- Closes the top of an instrument passage on a lake buoy and lets one cable out.
- It sits on a flat plastic collar, 164 mm outside and 114.6 mm inside, with two M8 threads 72 mm either side of the centre.
- The cable is 6 or 7 mm thick and has moulded plugs on its ends. It comes up near the passage's centre and leaves either upward or sideways, at right angles to the line of the threads. The cap must go on and off without unplugging it.
- Crews open it from a small boat, and it should stay attached while open.
- It need not be watertight, as the passage is open to the lake below.
- Sun, spray and knocks.
- 240 a year.

The cable decides the shape. A 14 mm slot runs from the rim to just past the centre, so the cap slides in round a fitted cable instead of being threaded over its plug. At 12 mm thick, the cap is deeper than the 7 mm cable, which can lie on the collar inside the slot without being pinched.

The disc is 164 mm across, flush with the collar. Two 9 mm holes take the M8 screws and leave 5.5 mm to the rim. With one screw out and the other slackened, the cap turns aside and stays attached.

It is milled from UV-stable HDPE sheet, which is tough under knocks and does not corrode. All cuts are made from one face, and a 1.5 mm chamfer takes the sharp edge off the top.

The model, in OpenSCAD:

```openscad
// Port cap.

$fn = 256;

CLEAR_8 = 9;
CAP_D = 164;
CAP_T = 12;
CAP_EDGE = 1.5;
CAP_SCREW_R = 72;
CAP_SLOT = 14;

eps = 0.01;

module disc() {
    cylinder(h = CAP_T - CAP_EDGE, d = CAP_D);
    // overlaps the straight part below the chamfer
    rotate_extrude()
        polygon([
            [0, 0],
            [CAP_D / 2, 0],
            [CAP_D / 2, CAP_T - CAP_EDGE],
            [CAP_D / 2 - CAP_EDGE, CAP_T],
            [0, CAP_T]
        ]);
}

module slot(h, r1, r2) {
    hull()
        for (x = [0, CAP_D])
            translate([x, 0, 0])
                cylinder(h = h, r1 = r1, r2 = r2);
}

difference() {
    disc();

    // for the cable
    translate([0, 0, -eps])
        slot(CAP_T + 2 * eps, CAP_SLOT / 2, CAP_SLOT / 2);
    translate([0, 0, CAP_T - CAP_EDGE])
        slot(CAP_EDGE + eps, CAP_SLOT / 2, CAP_SLOT / 2 + CAP_EDGE + eps);

    for (s = [-1, 1])
        translate([0, s * CAP_SCREW_R, -eps])
            cylinder(h = CAP_T + 2 * eps, d = CLEAR_8);
}
```
